At each end of a take-out robot's traverse, an inductive switch on the carriage must see a target and stop the drive; this part is that target, and 600 are needed a year. Take as datum the midpoint between two M4 threads in the beam's flat top, 10 mm apart along the travel: the switch, 12 mm in diameter with 4 mm of range, passes with its axis 20 mm to one side and its face 20 mm above the beam. Its rim must meet the target's edge 10 mm from the datum and the target must stay in view for 15 mm more, while other parts of the carriage pass 19.5 mm above the beam in oily, dusty air. Those that run lower keep to the sides: on the switch's side the nearest are the guide blocks, whose flank passes 32 mm from the datum, and on the other side none comes nearer than 24 mm.

The switch needs steel close under its face, but the threads lie 20 mm to the side, so the part becomes a Z: a foot on the beam, an upright and a flag. I laser-cut it from 2 mm DC01, bend it twice and zinc it against the oily air.

The flag's top stands at 18 mm. That leaves 2 mm to the switch, half its range, and 1.5 mm under whatever else passes over it. The flag reaches 29 mm sideways from the screw line, past the far rim of the switch at 26 and 3 mm short of the guide blocks at 32.

The part is 20 mm long and centred on its screws, so its edge lies at the required 10 mm. The 15 mm of overrun then ends before the switch's leading rim leaves the flag. Two 4.5 mm holes stop it from turning out of line. Both bends have a 2 mm inner radius, equal to the sheet. The part is symmetrical along the travel, so one shape serves both ends.

The model, in build123d:

```python
"""Limit dog. It stands on z = 0; the datum between the threads is at x = 0, y = 15, and the flag points toward -y."""

from build123d import *

CLEAR = {3: 3.4, 4: 4.5, 5: 5.5, 6: 6.6, 8: 9, 10: 11}
DOG_Y = -11
DOG_H = 18
DOG_FOOT = 21
DOG_FLAG = 14
LIMIT_DOG_L = 20
LIMIT_DOG_SCREWS = (-5, 5)


def bent(plane, line, t, radii=None):
    """Section of a bent sheet: line is one of its faces, and the metal lies to the left of it."""
    near = [Vector(p) for p in line]
    ways = [(b - a).normalized() for a, b in zip(near, near[1:])]
    lefts = [Vector(-w.Y, w.X) for w in ways]
    far = [near[0] + lefts[0] * t, *[p + (a + b) * t / (1 + a.dot(b)) for p, a, b in zip(near[1:], lefts, lefts[1:])], near[-1] + lefts[-1] * t]
    with BuildSketch(plane) as section:
        Polygon(*near, *far[::-1], align=None)
        for k, radius in enumerate(radii or [t] * (len(line) - 2), 1):
            to_left = ways[k - 1].cross(ways[k]).Z > 0
            fillet(section.vertices().sort_by_distance(near[k])[0], radius + t * to_left)
            fillet(section.vertices().sort_by_distance(far[k])[0], radius + t * (not to_left))
    return section.sketch


DOG_SCREW_Y = DOG_Y + DOG_FOOT - 6
length = LIMIT_DOG_L
screws = LIMIT_DOG_SCREWS
slot = 0

with BuildPart() as dog:
    extrude(bent(Plane.YZ, [(-DOG_FLAG, DOG_H - 2), (0, DOG_H - 2), (0, 0), (DOG_FOOT, 0)], 2), length / 2, both=True)
    with BuildSketch():
        with Locations(*[(x, DOG_SCREW_Y - DOG_Y) for x in screws]):
            SlotCenterToCenter(slot, CLEAR[4]) if slot else Circle(CLEAR[4] / 2)
    extrude(amount=2, mode=Mode.SUBTRACT)

result = dog.part
```
